A small gear on a motor shaft has to turn an acetal wheel gear at half the motor's 130 rpm, in a classroom robot that should run quietly and without grease. The mating gear has 34 teeth of module 0.8 and 20 degrees, 20.5 mm from the shaft; measured from the motor's face, a mounting plate ends at 2.5 mm, the 4 mm shaft has a flat (3.5 mm across) from 3.5 to its end at 11.5, the mating teeth start at 4.3, and a turning disc begins at 12.2. The motor gives at most 0.10 N m in either direction, and 16,000 gears are needed a year.

Half speed from 34 teeth means 17 here, about the fewest that a 20 degree tooth allows without undercut. The pitch circle is 13.6 mm, so 0.10 N m puts 0.10/0.0068 = 15 N on the teeth. Over 7.2 mm of contact that is roughly 9 MPa at a root, which nylon carries easily. Nylon also runs well dry against acetal.

The gear is 8 mm wide, the length of the shaft's flat, and stays 0.7 mm clear of the disc. Its teeth are thinned by 0.08 mm for backlash, because moulded teeth scatter.

The D-shaped bore is 3.9 mm across, 0.1 under the shaft, so it presses on and the flat carries the torque. A 0.4 mm lead-in starts it straight. The mould gates at three points, evenly spaced round one end face between bore and teeth: the ring there is nearly 4 mm thick and must still be packed after the thin teeth freeze, and an even fill keeps the gear round and so quiet.

The model, in build123d:

```python
"""Pinion. z = 0 is its end towards the motor, 3.5 mm from the motor's face; z points away from the motor."""

import math
from build123d import *

MODULE = 0.8
PINION_TEETH = 17
BACKLASH = 0.16
PRESSURE_ANGLE = 20
PRESS = 0.1  # interference of mouldings on steel
SHAFT_D = 4
SHAFT_FLAT = 3.5
PINION_W = 8
UP = (Align.CENTER, Align.CENTER, Align.MIN)


def gear_outline(teeth):
    """Involute teeth, the first one on +x."""
    pitch = MODULE * teeth / 2
    base, tip, root = pitch * math.cos(math.radians(PRESSURE_ANGLE)), pitch + MODULE, pitch - 1.25 * MODULE
    involute = lambda r: math.tan(math.acos(base / r)) - math.acos(base / r)
    half = lambda r: (math.pi * MODULE - BACKLASH) / (4 * pitch) + involute(pitch) - involute(max(r, base))
    polar = lambda r, a: (r * math.cos(a), r * math.sin(a))
    radii, step = [root + (tip - root) * k / 5 for k in range(6)], math.tau / teeth
    with BuildSketch() as outline:
        with BuildLine():
            for a in (k * step for k in range(teeth)):
                Spline(*[polar(r, a - half(r)) for r in radii])
                ThreePointArc(polar(tip, a - half(tip)), polar(tip, a), polar(tip, a + half(tip)))
                Spline(*[polar(r, a + half(r)) for r in radii[::-1]])
                ThreePointArc(polar(root, a + half(root)), polar(root, a + step / 2), polar(root, a + step - half(root)))
        make_face()
    return outline.sketch


def shaft_section(tight=0):
    with BuildSketch() as section:
        Circle((SHAFT_D - tight) / 2)
        with Locations((SHAFT_FLAT - (SHAFT_D + tight) / 2, 0)):
            Rectangle(SHAFT_D, SHAFT_D, align=(Align.MIN, Align.CENTER), mode=Mode.SUBTRACT)
    return section.sketch


with BuildPart() as pinion:
    extrude(gear_outline(PINION_TEETH), amount=PINION_W)
    extrude(shaft_section(PRESS), amount=PINION_W, mode=Mode.SUBTRACT)
    Cone(SHAFT_D / 2 + 0.3, SHAFT_D / 2 - 0.1, 0.4, align=UP, mode=Mode.SUBTRACT)

result = pinion.part
```
